Each of the two joints in a prosthetic foot turns on a pin that must come out for service without a press. Distances are from the joint's middle, along the pin, in mm.

- Fork ears: from 16.6 to 23 on both sides, holes 10.0 diameter.
- One ear has a slot 12 wide and 1.5 deep in its outer face, to stop the pin turning in the ears. It reaches at least 9.5 each way from the pin's axis.
- Greased plastic-like bushings: from 2 to 15 on both sides, with flanges out to 16.4, bore 10.2.
- Far end: M6 × 12 button screw with a washer 12 diameter and 1.6 thick. Tightening it must not squeeze the fork.
- Tool at the head: 6 mm hexagon key.
- Load: 3 kN across the pin at each step, rocking up to 12°.
- Damp from sweat is possible.
- 100 pins a year.

Half the load, 1.5 kN, acts from ear to bushing over about 11.3 mm: 17 N m. A 10 mm pin with an M6 core hole has a modulus of 91 mm³, so it bends at under 190 MPa. Stainless 420, turned, hardened to 34 HRC and ground, has ample margin and resists damp.

The shank is 9.96 mm, a slip fit with 0.04 mm of play in the ears. It is 44.6 mm long under the head. With the head sunk 1.5 mm in its slot, the end stands 0.1 mm proud of the far ear. The washer seats on the pin, so the fork is never pinched.

The head is 16 mm across, with two flats 11.9 mm apart that lie in the slot. Motion then happens in the bushings only. A hexagon socket 4.5 mm deep takes the key, and a tapered tip leads the pin through the bushings.

The model, in OpenSCAD:

```openscad
// Pivot pin. The origin is under the head, 21.5 mm from the joint's middle, and the shank runs toward -z.

$fn = 96;
eps = 0.01;

FORK_W = 46;
// a greased slip fit in both ears
PIN_D = 10;
PIN_PLAY = 0.04;
PIN_HEAD_D = 16;
PIN_HEAD_H = 3;
PIN_KEY = 6;
PIN_KEY_DEPTH = 4.5;
// two flats of the head lie in the slot of one ear, so that the pin turns in its bushings only
PIN_AF = 12;
PIN_AF_PLAY = 0.1;
PIN_SINK = 1.5;
PIN_FLOAT = 0.1;  // the washer seats on the pin's end, so far off the far ear, and the screw doesn't squeeze the fork
PIN_HEAD_Y = PIN_SINK - FORK_W / 2;
PIN_END_Y = FORK_W / 2 + PIN_FLOAT;
PIN_THREAD = 13;
PIN_DRILLED = 16;

// Revolves a half section of corners (radius, z) about Z.
module turned(corners) {
    rotate_extrude() polygon(corners);
}

// A drilled hole that ends in the drill's point, going down from the origin.
module blind_hole(d, depth) {
    turned([[0, eps], [d / 2, eps], [d / 2, -depth], [0, -depth - d / 2 / tan(59)]]);
}

module tapped_hole(d, pitch, thread, drilled) {
    blind_hole(d - pitch, drilled);
    translate([0, 0, -thread]) cylinder(d = d, h = thread + eps);
}

PIN_R = (PIN_D - PIN_PLAY) / 2;
PIN_L = PIN_END_Y - PIN_HEAD_Y;
PIN_FLAT = (PIN_AF - PIN_AF_PLAY) / 2;
PIN_OUTSIDE = [
    [PIN_R - 1, -PIN_L],
    [PIN_R, 2 - PIN_L],
    [PIN_R, 0],
    [PIN_HEAD_D / 2, 0],
    [PIN_HEAD_D / 2, PIN_HEAD_H - 1],
    [PIN_HEAD_D / 2 - 1, PIN_HEAD_H]
];

difference() {
    turned(concat([[0, -PIN_L]], PIN_OUTSIDE, [[0, PIN_HEAD_H]]));

    for (side = [-1, 1])
        translate([0, side * (PIN_FLAT + 2), PIN_HEAD_H / 2])
            cube([PIN_HEAD_D + 2 * eps, 4, PIN_HEAD_H + 2 * eps], center = true);

    translate([0, 0, -PIN_L]) rotate([180, 0, 0])
        tapped_hole(6, 1, PIN_THREAD, PIN_DRILLED);

    translate([0, 0, PIN_HEAD_H]) blind_hole(PIN_KEY, PIN_KEY_DEPTH + 1);

    // for a 6 mm hexagon key
    translate([0, 0, PIN_HEAD_H - PIN_KEY_DEPTH])
        cylinder(r = (PIN_KEY + 0.05) / 2 / cos(30), h = PIN_KEY_DEPTH + eps, $fn = 6);
}
```
